- Supports the fixed end and the lying strand of a 44 mm wide flat cable loop behind a machine table.
- Datum: centre of the table base's top face; x to the rear, y across. The base is 20 mm thick and 580 mm long in y, ends at x = 200 and stands on granite that ends at x = 295.
- Three M8 screws that hold the base lie at x = 183, y = -230, 0 and 230.
- The cable is clamped by two M3 screws 48 mm apart in x. One table has them centred on (236, -183), its neighbour on (266, 183). One design must serve both.
- The strand runs outward from the clamp and at mid travel lies flat to 265 mm from the centre; at one end of travel, to 341 mm.
- An earth lead needs an M4 thread.
- Load: the cables' weight. Clean area, no paint. 24 a year.

The cable has to lie low behind the base, and the base's own rear screws are the nearest firm point. A Z-shaped sheet does both: a flange on top of the base under the three M8 screws, a 19 mm step down, and a floor out to the granite's edge. The step stands 2 mm clear of the base, but the bend above it does not: with its 3 mm inner radius it starts at x = 199 and would foul a sharp top edge on the base by 0.17 mm. Moving the step 1 mm out instead would run the lower bend under the cable clamp. So I ask the base's designer for a 2 mm chamfer along that edge: it starts at x = 198, and the 1 mm between it and the bend covers the screws' 0.5 mm play in their holes. The floor ends 1 mm above the stone, so that it doesn't rock on it. One degree of error in the folds would lower the floor's edge by 1.6 mm, so the drawing holds that edge's underside at 19 ± 0.5 mm below the flange's, which leaves at least 0.5 mm over the stone.

I laser cut it from 3 mm stainless steel and fold it twice. The M3 hole at x = 212 lies within 3 mm of a bend, which would pull it oval, so that one is drilled and tapped after folding. Bare stainless needs no paint in the clean area, and 3 mm gives six turns of M3 thread, so the clamps need no nuts. It is 680 mm long, so the lying strand rests on it over the whole travel, on either side, but for the last 1 mm. Only the rolling bend reaches further and must carry itself.

Both clamp patterns are tapped in every piece, so one part fits either table. The M4 earth thread sits in the flange, beyond the screws.

The part in CadQuery (millimetres):

```python
"""Base trough. Lies under the rear screws of a table's base and carries its flat cable loop."""

import cadquery as cq

CLEAR = {2: 2.4, 2.5: 2.9, 3: 3.4, 4: 4.5, 5: 5.5, 6: 6.6, 8: 9, 16: 20}


def pm(half, middle=0):
    return (middle - half, middle + half)


def row(count, pitch, middle=0):
    return [middle + (k - (count - 1) / 2) * pitch for k in range(count)]


GRANITE_X = (230, 1015)
PLATE_T = 20
STAGE_X, STAGE_L, STAGE_W = 720, 580, 400
TROUGH_T = 3
LOWER_LOOP_X, LOWER_LOOP_Y, LOWER_LOOP_Z = {-1: 236, 1: 266}, 183, 1 + TROUGH_T - PLATE_T
BASE_EARTH = (183, -325)

screws = [(183, y) for y in row(3, 230)]
clamp_screws = [(x, inward * LOWER_LOOP_Y) for inward in pm(1) for x in pm(24, LOWER_LOOP_X[inward])]
start, edge, floor = screws[0][0] - 10, STAGE_W / 2 + 2, LOWER_LOOP_Z - TROUGH_T
end = GRANITE_X[1] - STAGE_X

# Sheet bent at an inner radius of one thickness; the base's top edge needs a 2 mm chamfer to clear it.
# Once folded, the floor's underside at its far edge lies 19 +-0.5 below the flange's.
inner, outer = TROUGH_T, 2 * TROUGH_T

part = (
    cq.Workplane("XZ")
    .moveTo(start, 0)
    .lineTo(edge - inner, 0)
    .tangentArcPoint((edge, -inner), relative=False)
    .lineTo(edge, floor + outer)
    .tangentArcPoint((edge + outer, floor), relative=False)
    .lineTo(end, floor)
    .lineTo(end, LOWER_LOOP_Z)
    .lineTo(edge + outer, LOWER_LOOP_Z)
    .tangentArcPoint((edge + TROUGH_T, LOWER_LOOP_Z + inner), relative=False)
    .lineTo(edge + TROUGH_T, -inner)
    .tangentArcPoint((edge - inner, TROUGH_T), relative=False)
    .lineTo(start, TROUGH_T)
    .close()
    .extrude((STAGE_L + 100) / 2, both=True)
)

top = cq.Workplane("XY", origin=(0, 0, TROUGH_T))
bottom = cq.Workplane("XY", origin=(0, 0, LOWER_LOOP_Z))
part = part.copyWorkplane(top).pushPoints(screws).hole(CLEAR[8], TROUGH_T)
part = part.copyWorkplane(bottom).pushPoints(clamp_screws).hole(3, TROUGH_T)
part = part.copyWorkplane(top).pushPoints([BASE_EARTH]).hole(4, TROUGH_T)

result = part
```
